This housing swings in a 60 mm slot of a robot's wrist, between round cheeks that reach 90 mm from the swing axis, and carries the rotating tool shaft, with 60 kg on it and up to 570 N m about the swing axis. From the point where the swing axis y meets the tool axis x, the tool shaft's steel bearings are 47 mm outside from x 45 to 57 and 72 mm outside from x 99 to 114, followed by a 75 x 8 mm lip seal; a 125 mm tool plate turns ahead of x 123, and a pair of mitre gears 77 mm across fills the middle. Two trunnions on the y axis have 110 mm pilots that seat at y ±26, and twelve M5 screws each on a 102 mm circle, 17° apart from 62° to 147° on either side of the x axis; the rear has to stay within 118 mm of the swing axis, and a 48 x 7 mm rubber end cap is pressed into it to keep the oil in. It runs 40 K above the room, in oil, and 1,500 are needed a year.

The bearings are preloaded against each other on a steel shaft, and their outer rings sit against shoulders of the housing at x 57 and 99, 42 mm apart. Over that length an aluminium housing would grow 42 x 12e-6 x 40 = 0.02 mm more than the shaft and shift that preload. Ductile iron grows nearly as steel does, and it casts well in this shape.

The machined sides are 57 mm apart and leave 1.5 mm each way in the slot. Each has a 110 mm recess, 2.5 mm deep, that centres its trunnion. Behind it an 83 mm bore lets the mitre gears in. Twelve M5 screws at about 8 kN each, with friction of 0.15 on 51 mm radius, hold 730 N m, against 570 at peak.

The head is 124 mm across and ends at x 122, 1 mm behind the tool plate. Front bearing and seal go in from there. The rear has a 48 mm opening, just wide enough for the 47 mm bearing, which is fitted from behind. The end cap then closes it. Bearing seats are ground 0.02 mm tight.

The model, in CadQuery:

```python
"""Tilt housing."""

import math
import cadquery as cq

PITCH = {3: 0.5, 4: 0.7, 5: 0.8, 6: 1, 8: 1.25, 10: 1.5, 12: 1.75, 14: 2, 16: 2, 24: 3}


def polar(r, angle):
    return r * math.cos(math.radians(angle)), r * math.sin(math.radians(angle))


def ring(d, count, first, step):
    return [polar(d / 2, first + k * step) for k in range(count)]


DRAFT_ANGLE = 1.5
STOCK = 3
LEAD_IN = 0.8
SEAT = 0.02
B32906 = (30, 47, 12)
MITRE_BEARING_AT = 45
MITRE_BEARING_END = MITRE_BEARING_AT + B32906[2]
TILT_HALF = 28.5
TRUNNION_AT = 26
TRUNNION_PILOT = 110
TILT_CIRCLE = ring(102, 6, 62, 17) + ring(102, 6, -62, -17)
TILT_REAR, TILT_FRONT, TILT_BOSS, TILT_CAP = -62, 122, 123, 48
TILT_NECK = [(TILT_REAR - STOCK, -63), (30, -63), (104, -42), (104, 42), (30, 63), (TILT_REAR - STOCK, 63)]
TILT_HEAD = [(82, 0), (TILT_FRONT, 0), (TILT_FRONT, 62), (110, 62), (96, 48)]  # its back is a cone, which walls in the room for the bearing's cage
TILT_REAR_BORE = [(TILT_CAP, 32), (B32906[1] - SEAT, MITRE_BEARING_END - TILT_REAR)]
TILT_FRONT_BORE = [(75, 8), (72 - SEAT, 23), (66, 26), (44, 59), (41, 66)]
TILT_SIDE_BORE = [(TRUNNION_PILOT, TILT_HALF - TRUNNION_AT), (83, TILT_HALF + 0.5)]
TAP, TAP_LENGTH = 5, 10.5
ZERO_MARKS = [(0, 18, 62.5), (117, 0, 62)]


def bore(steps):
    """A stepped seat with a lead-in, (diameter, depth) for each step, entered from +Y at the origin."""
    r = steps[0][0] / 2
    points = [(0, 0.5), (r + LEAD_IN, 0.5), (r + LEAD_IN, 0), (r, -LEAD_IN)]
    for (d, depth), (following, _) in zip(steps, steps[1:] + [(0, 0)]):
        points += [(d / 2, -depth), (following / 2, -depth)]
    return cq.Workplane("XY").polyline(points).close().revolve(360, (0, 0, 0), (0, 1, 0))


# The neck, drafted to either side of a parting at y = 0
neck_outline = (
    cq.Sketch()
    .polygon(TILT_NECK + TILT_NECK[:1])
    .vertices(cq.selectors.BoxSelector((29, -64, -1), (31, 64, 1))).fillet(80)
    .reset()
    .vertices("<X").fillet(44)
    .reset()
)
neck = (
    cq.Workplane("XZ")
    .placeSketch(neck_outline)
    .extrude(TILT_HALF - 0.5, taper=DRAFT_ANGLE)
    .faces("<Y").edges().fillet(4)
    .mirror("XZ", union=True)
)

head_section = (
    cq.Sketch()
    .polygon(TILT_HEAD + TILT_HEAD[:1])
    .vertices(cq.selectors.NearestToPointSelector((96, 48, 0))).fillet(4)
    .reset()
    .vertices(cq.selectors.NearestToPointSelector((110, 62, 0))).fillet(6)
    .reset()
)
head = cq.Workplane("XY").placeSketch(head_section).revolve(360, (0, 0, 0), (1, 0, 0))

bosses = (
    cq.Workplane("XZ", origin=(0, TILT_HALF, 0))
    .circle(TILT_BOSS / 2)
    .extrude(2 * TILT_HALF)
)

# The rear face is machined flat
rear_stock = (
    cq.Workplane("XY")
    .box(10, 200, 200, centered=(False, True, True))
    .translate((TILT_REAR - 10, 0, 0))
)
housing = neck.union(head).union(bosses).cut(rear_stock)

# Bearing seats along the neck
housing = housing.cut(
    bore(TILT_REAR_BORE).rotate((0, 0, 0), (0, 0, 1), 90).translate((TILT_REAR, 0, 0))
)
housing = housing.cut(
    bore(TILT_FRONT_BORE).rotate((0, 0, 0), (0, 0, 1), -90).translate((TILT_FRONT, 0, 0))
)

# Trunnion seats in both sides
side_bore = bore(TILT_SIDE_BORE).translate((0, TILT_HALF, 0))
housing = housing.cut(side_bore).cut(side_bore.rotate((0, 0, 0), (0, 0, 1), 180))

# Room for the mitre gears
mitre_room = (
    cq.Workplane("XY")
    .box(40, 2 * (TRUNNION_AT + 1), 79)
    .edges("|Y").fillet(8)
    .translate((21, 0, 0))
)
housing = housing.cut(mitre_room)

# Tapped holes round the trunnions
for s in (1, -1):
    face = cq.Workplane("XZ", origin=(0, s * TRUNNION_AT, 0))
    housing = housing.cut(
        face.pushPoints(TILT_CIRCLE).circle(TAP / 2).extrude(s * TAP_LENGTH)
    )
    housing = housing.cut(
        face.pushPoints(TILT_CIRCLE)
        .circle((TAP - PITCH[TAP]) / 2)
        .extrude(s * (TAP_LENGTH + 3 * PITCH[TAP]))
    )

# Zero marks
for x, y, z in ZERO_MARKS:
    housing = housing.cut(
        cq.Workplane("XY", origin=(x, y, z - 2.5)).circle(3 / 2).extrude(2.5 + 0.5)
    )

result = housing
```
